A laser rangefinder measures a drone's height as it lands. It needs a holder under the engine cowl. X runs aft, Z up, Y sideways from the middle.

- Rangefinder: 30 mm along X, 22 mm across and 11 mm high, centred at X 1,494, looking down. Its lead enters the cowl through an 8 mm hole above it.
- The curved belly's lowest line is at Z 99 up to X 1,465 and rises to Z 106 at X 1,525. At Y ±76 the belly is some 11 mm higher.
- The cowl starts at X 1,465 and comes off downward. The holder may reach forward under the fixed skin, but is not attached to it.
- Two 3.4 mm holes in the cowl, at X 1,480, Y ±49.5, are reached from inside.
- Keep clear of a drain that ends at X 1,439, screw heads beyond Y ±85, and rough ground, which may reach up to Z 60.
- Rain, and vibration from the engine. 60 a year.

The top must follow a belly that curves both ways, while the sole stays flat. At 60 a year I print it in ASA, standing on its sole.

The pad is 86 x 152 mm with 22 mm corners. It starts at X 1,445, behind the drain, and ends at Y ±76, inside the screw heads. The sole lies at Z 85 and its edge slopes inward, so grass slides past. A shallow groove runs round the flank.

The rangefinder sits in a 30.35 x 22.35 mm opening through the pad, its face level with the sole and its lead free to go up. The opening has no lip: adhesive in the gap of some 0.17 mm all round holds the rangefinder and keeps rain out of the lead's hole. Four pockets, open toward the hull, leave a 4 mm floor and save weight. Between them stand solid ribs 16 mm wide, where two 2.3 mm pilot holes take tapping screws from inside the cowl. Behind X 1,465 the top is also bonded to the cowl.

All four pockets reach forward of X 1,465, where the top is not bonded, so rain gets in, and petrol that leaks in the cowl runs down to the same joint. Without a drain, they would stand 10 mm deep or more. Each pocket therefore has a 6 mm hole through its floor at the rear end, which is the lowest as the drone stands. In a 4 mm hole, surface tension could keep some 2 mm of water on the floor. The lead's 8 mm hole lies in the petrol's way too, and the opening under it, closed by the adhesive, can't drain. So that hole must be filled round the lead with petrol-proof sealant, or petrol will stand on the rangefinder.

CAD program (FreeCAD, mm):

```python
"""Belly pad."""

import math
import FreeCAD as App
import Part
from FreeCAD import Vector

X = Vector(1, 0, 0)
Z = Vector(0, 0, 1)
SIDES = (-1, 1)  # left, right
BOND = 0.1  # bond line
TAPPING_PILOT = 2.3
HULL_ROWS = [  # x, half width, belly, chine, crown
    (0, 3, 230, 233, 236), (43, 31, 203, 219, 261), (104, 66, 169, 205, 296), (182, 98, 146, 196, 329), (257, 118, 134, 192, 353),
    (350, 132, 123, 190, 366), (440, 138, 113, 189, 371), (630, 140, 108, 187, 376), (880, 140, 105, 186, 379), (1010, 140, 104, 212, 379),
    (1200, 140, 102, 213, 379), (1465, 140, 99, 214, 379), (1525, 138, 106, 216, 379), (1574, 131, 133, 224, 379), (1632, 115, 174, 256, 378),
    (1690, 92, 215, 297, 377), (1748, 62, 256, 338, 375)]
HULL_FULLNESS = 3.0  # below the chine
HULL_LEAN = 0.2
PAD_X, PAD_L, PAD_W, PAD_Z, PAD_WAIST = 1488, 86, 152, 85, (95, 3, 2)  # the waist's height, width and depth
RANGER, RANGER_ROOM = (30, 22, 13), 0.35


def bore(at, along, d, depth):
    """The solid that this hole takes out, from 1 mm before its mouth."""
    return Part.makeCylinder(d / 2, depth + 1, at - along, along)


def steps(a, b, count):
    return [a + (b - a) * k / count for k in range(count + 1)]


def interpolated(rows, at):
    """The row at this station, on curves that pass through the given rows and never overshoot them."""
    def slope(j, i):
        near = rows[max(j - 1, 0):j + 2]
        rates = [(b[i] - a[i]) / (b[0] - a[0]) for a, b in zip(near, near[1:])]
        p, q = rates[0], rates[-1]
        return 2 * p * q / (p + q) if p * q > 0 else 0

    k = min(max(sum(r[0] <= at for r in rows) - 1, 0), len(rows) - 2)
    a, b = rows[k:k + 2]
    h = b[0] - a[0]
    t = (at - a[0]) / h
    return [(1 + 2 * t) * (1 - t) ** 2 * a[i] + t * (1 - t) ** 2 * h * slope(k, i) + t * t * (3 - 2 * t) * b[i] + t * t * (t - 1) * h * slope(k + 1, i)
            for i in range(1, len(a))]


def arch(v, fullness):
    """Half a superellipse from (1, 0) over (0, 1) to (-1, 0)."""
    c, s = math.cos(math.pi * v), math.sin(math.pi * v)
    r = (abs(c) ** fullness + abs(s) ** fullness) ** (-1 / fullness)
    return r * c, r * s


def curve(f, v0, v1, count=20):
    step = (v1 - v0) / count
    first, last = [(f(v + step / 100) - f(v - step / 100)) * 50 for v in (v0, v1)]
    spline = Part.BSplineCurve()
    spline.interpolate(Points=[f(v) for v in steps(v0, v1, count)], Parameters=[float(k) for k in range(count + 1)],
                       InitialTangent=first, FinalTangent=last)
    return spline.toShape()


def belly_point(x, v):
    """The fuselage below its chine; v runs from the right chine to the left."""
    width, belly, chine, crown = interpolated(HULL_ROWS, x)
    across, down = arch(v, HULL_FULLNESS)
    rise = down * (chine - belly)
    return Vector(x, (width - HULL_LEAN * rise) * across, chine - rise)


def belly_normal(x, v):
    along = belly_point(x + 0.1, v) - belly_point(x - 0.1, v)
    around = belly_point(x, v + 1e-4) - belly_point(x, v - 1e-4)
    return along.cross(around).normalize()


def sunk(x, v, depth):
    """The point of that section which lies this deep under the surface."""
    n = belly_normal(x, v)
    flat = n - X * n.dot(X)
    return belly_point(x, v) - flat * (depth / flat.dot(flat))


def belly_section(x, depth):
    edge = curve(lambda v: sunk(x, v, depth), 0, 1)
    return Part.Wire([edge, Part.makeLine(edge.Vertexes[-1].Point, edge.Vertexes[0].Point)])


def rounded_rectangle(length, width, radius, z):
    arcs = [Part.makeCircle(radius, Vector(PAD_X + sx * (length / 2 - radius), sy * (width / 2 - radius), z), Z, start, start + 90)
            for sx, sy, start in ((1, 1, 0), (-1, 1, 90), (-1, -1, 180), (1, -1, 270))]
    edges = []
    for this, following in zip(arcs, arcs[1:] + arcs[:1]):
        edges += [this, Part.makeLine(this.Vertexes[-1].Point, following.Vertexes[0].Point)]
    return Part.Wire(edges)


def slab(length, width, radius, z0, z1):
    return Part.Face(rounded_rectangle(length, width, radius, z0)).extrude(Vector(0, 0, z1 - z0))


# The tapered foot, then the sides with the waist between them
less = 7
foot = Part.makeLoft([rounded_rectangle(PAD_L - less, PAD_W - 2 * less, 22, PAD_Z),
                      rounded_rectangle(PAD_L, PAD_W, 22, PAD_Z + 8)], True, True)
waist_z, waist_h, waist_d = PAD_WAIST
pad = foot.multiFuse([
    slab(PAD_L, PAD_W, 22, PAD_Z + 8, waist_z),
    slab(PAD_L - 2 * waist_d, PAD_W - 2 * waist_d, 22 - waist_d, waist_z, waist_z + waist_h),
    slab(PAD_L, PAD_W, 22, waist_z + waist_h, PAD_Z + 45),
]).removeSplitter()

# The top follows the belly
hull = Part.makeLoft([belly_section(x, -BOND) for x in steps(PAD_X - 50, PAD_X + 50, 14)], True, False, False, 8)
pad = pad.cut(hull)

ranger_l, ranger_w = RANGER[0] + RANGER_ROOM, RANGER[1] + RANGER_ROOM
cuts = [Part.makeBox(ranger_l, ranger_w, 80, Vector(PAD_X + 6 - ranger_l / 2, -ranger_w / 2, PAD_Z - 40))]
for s in SIDES:
    for y, length, width in ((28, PAD_L - 12, 26), (63, PAD_L - 36, 12)):
        cuts.append(Part.makeBox(length, width, 40, Vector(PAD_X - length / 2, s * y - width / 2, PAD_Z + 4)))  # pockets
    for x, y in ((PAD_L / 2 - 10, 28), (PAD_L / 2 - 22, 63)):
        cuts.append(bore(Vector(PAD_X + x, s * y, PAD_Z + 4), Vector(0, 0, -1), 6, 5))  # a drain at each pocket's rear end
for v in (0.37, 0.63):
    cuts.append(bore(belly_point(PAD_X - 8, v), belly_normal(PAD_X - 8, v), TAPPING_PILOT, 10))  # pad screws
pad = pad.cut(cuts).removeSplitter()

result = pad
Part.show(result)
```
